- Bottom of a sealed battery pack that hangs under a toy quadcopter.
- Datum: pack centre, z from the ground, front toward −y.
- Case: ABS, rim at z 2.3, outside 20.4 × 30.2 mm, opening 18.4 × 28.2 mm. A trough 0.55 wide and 0.12 deep runs along the middle of the rim.
- Cell: 18 mm wide, from y −12.9 to 12.1, taped to this part before closing.
- The join is permanent, and a child must not be able to open it.
- A thumb under the rear half pushes the whole pack 3.7 mm forward into the aircraft.
- The pack must stay at least 1 mm off the ground when the aircraft stands.
- One per pack, 200,000 a year.

A permanent joint between two flat faces calls for ultrasonic welding, so the lid is ABS like the case. A pointed ridge, 0.35 mm wide and 0.3 mm high, runs all round. It melts first and fills the trough in the rim.

Something must locate the lid while it is welded. The cell leaves only 0.2 mm at each side, so the locating lips are at the two ends, 0.8 mm thick and 0.5 mm high.

The plate is 1 mm thick, which puts its underside at z 1.3. Four thumb ribs across the rear half stand out by only 0.2 mm, and still leave 1.1 mm to the ground. The lower edges are chamfered.

It is injection-moulded and parts on the welded face, so that any flash stays at the joint.

The model, in FreeCAD:

```python
"""Battery lid."""

import math
import FreeCAD as App
import Part
from FreeCAD import Vector

WALL = 1
PLAY = 0.1  # a side, between mouldings that move
DRAFT = 1
FINE_DRAFT = 0.6
LIP_DRAFT = 5  # on short lips, which find their way by it
LEAD_IN_DEEP = 0.3
BELLY = 10
PACK_HALF = 10.3
PACK_END = 15.2
PACK_FOOT = 1.3
PACK_ROUND, PACK_CHAMFER = 0.5, 0.25
PACK_SEAM = PACK_FOOT + WALL
PACK_ROOM = (9.2, 14.1)  # half sizes at the open side
GRIPS, GRIP_PITCH, GRIP_Y, GRIP_H = 4, 1.6, 10, 0.2  # thumb ribs under the lid
LID_LIP_T, LID_LIP_H = 0.8, 0.5  # at both ends, clear of the cell
WELD_RIDGE_W, WELD_RIDGE_H = 0.35, 0.3  # an energy director with 53 degrees between its flanks, drawn as moulded


def lean(height, angle=DRAFT):
    """How far a drafted wall moves over a height."""
    return height * math.tan(math.radians(angle))


def tapered(width, length, zs, inset):
    """A block about the z axis whose walls move in by an inset from the first height to the second."""
    x, y = width / 2, length / 2
    height = zs[1] - zs[0]
    # A wedge tapers along y, so it is turned to stand up or hang down
    solid = Part.makeWedge(-x, 0, -y, -y + inset, -x + inset, x, abs(height), y, y - inset, x - inset)
    solid.rotate(Vector(0, 0, 0), Vector(1, 0, 0), 90 if height > 0 else -90)
    solid.translate(Vector(0, 0, zs[0]))
    return solid


def block(width, length, zs, angle=0, corner=0):
    """A block about the z axis, drafted so that it narrows from the first height to the second."""
    solid = tapered(width, length, zs, lean(abs(zs[1] - zs[0]), angle))
    if corner:
        uprights = [e for e in solid.Edges if abs(e.Vertexes[0].Z - e.Vertexes[-1].Z) > 0.1]
        solid = solid.makeFillet(corner, uprights)
    return solid


def make_battery_lid():
    shrink = lean(BELLY - PLAY - PACK_SEAM, FINE_DRAFT)
    width, length = (2 * half - PLAY for half in PACK_ROOM)
    lid = block(2 * (PACK_HALF - shrink), 2 * (PACK_END - shrink), (PACK_SEAM, PACK_FOOT), DRAFT, PACK_ROUND)
    lid = lid.makeChamfer(PACK_CHAMFER, [e for e in lid.Edges if abs(e.CenterOfMass.z - PACK_FOOT) < 0.001])
    # Lips that locate it for welding, the ridge that the weld melts, and thumb ribs
    lip = block(width, LID_LIP_T, (PACK_SEAM, PACK_SEAM + LID_LIP_H), LIP_DRAFT, LEAD_IN_DEEP)
    parts = [lip.translated(Vector(0, side * (length - LID_LIP_T) / 2, 0)) for side in (-1, 1)]
    parts.append(weld_ridge(WELD_RIDGE_W, PLAY / 2, WELD_RIDGE_H))
    grip = block(PACK_HALF, WALL, (PACK_FOOT, PACK_FOOT - GRIP_H), 30)
    for k in range(GRIPS):
        parts.append(grip.translated(Vector(0, GRIP_Y + (k - (GRIPS - 1) / 2) * GRIP_PITCH, 0)))
    return lid.fuse(parts).removeSplitter()


def weld_ridge(root, tip, height):
    """A ridge along the middle of the case's rim."""
    x, y = (half + WALL / 2 for half in PACK_ROOM)
    zs = (PACK_SEAM, PACK_SEAM + height)
    inset = (root - tip) / 2
    outer = tapered(2 * x + root, 2 * y + root, zs, inset)
    inner = tapered(2 * x - root, 2 * y - root, zs, -inset)
    return outer.cut(inner)


result = make_battery_lid()
Part.show(result)
```
